The finger piece of a small clock key, turned between thumb and forefinger. Winding takes 60 N mm at first and 190 N mm at the end, for about five turns.

It joins a steel pipe that is 6 mm across at its outer end. There the pipe has a slot right across it, 1.6 mm wide and 4 mm deep, round a 4.4 mm bore. Clothing starts about 6 mm behind the pipe's end and mustn't be caught. The key is in full view on a premium gift, so it should look like a traditional clock key. We make 300 a year and can't pay for a die.

With fingers pressing at the edges of a plate 16 mm wide, 190 N mm takes 190 / 16 = 12 N on each side, which is comfortable. The outline is the traditional one: two rounded lobes with a dip between them, on a narrow neck, 17 mm above the pipe.

A flat outline like this needs no die if it is laser-cut. Mild steel sheet of 1.5 mm fits the 1.6 mm slot with room for braze. The tang is 6 mm wide, flush with the pipe's end, and 4 mm deep to fill the slot.

The neck is the weak section, 4 mm wide and in torsion: 190 / (0.26 × 4 × 1.5²) = 81 MPa, which mild steel carries. Tumbling takes the sharp edges off for the fingers. Paint follows after brazing, because the heat would burn it.

CAD program (OpenSCAD, mm):

```openscad
// Key grip. Two lobes on a neck; the tang lies in the pipe's slot.

$fn = 96;

KEY_NOSE_D = 6;
KEY_GRIP_T = 1.5;
KEY_GRIP_W = 16;
KEY_GRIP_L = 17;
KEY_SLOT = 4;
NOTCH_R = 2.1;

half = KEY_GRIP_W / 2;

function cross2(a, b) = a[0] * b[1] - a[1] * b[0];

// Centre of the circle through a, b and c
function arc_centre(a, b, c) =
    let (u = b - a, v = c - a, d = 2 * cross2(u, v))
    a + [v[1] * (u * u) - u[1] * (v * v),
         u[0] * (v * v) - v[0] * (u * u)] / d;

// Points of the arc from a through b to c, without c itself
function arc(a, b, c) =
    let (
        m = arc_centre(a, b, c),
        r = norm(a - m),
        start = atan2(a[1] - m[1], a[0] - m[0]),
        end = atan2(c[1] - m[1], c[0] - m[0]),
        ccw = (end - start + 360) % 360,
        sweep = cross2(b - a, c - a) > 0 ? ccw : ccw - 360,
        n = ceil($fn * abs(sweep) / 360)
    )
    [for (i = [0 : n - 1])
        i == 0 ? a : m + r * [cos(start + sweep * i / n), sin(start + sweep * i / n)]];

// Middle of the short arc of radius r from a to c, bulging to the left
function arc_middle(a, c, r) =
    let (d = c - a, l = norm(d), sagitta = r - sqrt(r * r - l * l / 4))
    (a + c) / 2 + sagitta * [-d[1], d[0]] / l;

lobe_end = [1.8, KEY_GRIP_L - 1.6];
notch = [0, KEY_GRIP_L - 2.6];

// Right-hand outline, from the tang up to the notch
side = concat(
    [[KEY_NOSE_D / 2, -KEY_SLOT], [KEY_NOSE_D / 2, 1], [2, 3]],
    arc([2, 4.5], [half - 1.8, 6.5], [half, 11]),
    arc([half, 11], [half - 1, 15], [half - 3.5, KEY_GRIP_L]),
    arc([half - 3.5, KEY_GRIP_L], [2.8, KEY_GRIP_L - 0.4], lobe_end),
    arc(lobe_end, arc_middle(lobe_end, notch, NOTCH_R), notch)
);

module grip() {
    linear_extrude(height = KEY_GRIP_T)
        polygon(concat(
            side,
            [notch],
            [for (i = [len(side) - 1 : -1 : 0]) [-side[i][0], side[i][1]]]
        ));
}

grip();
```
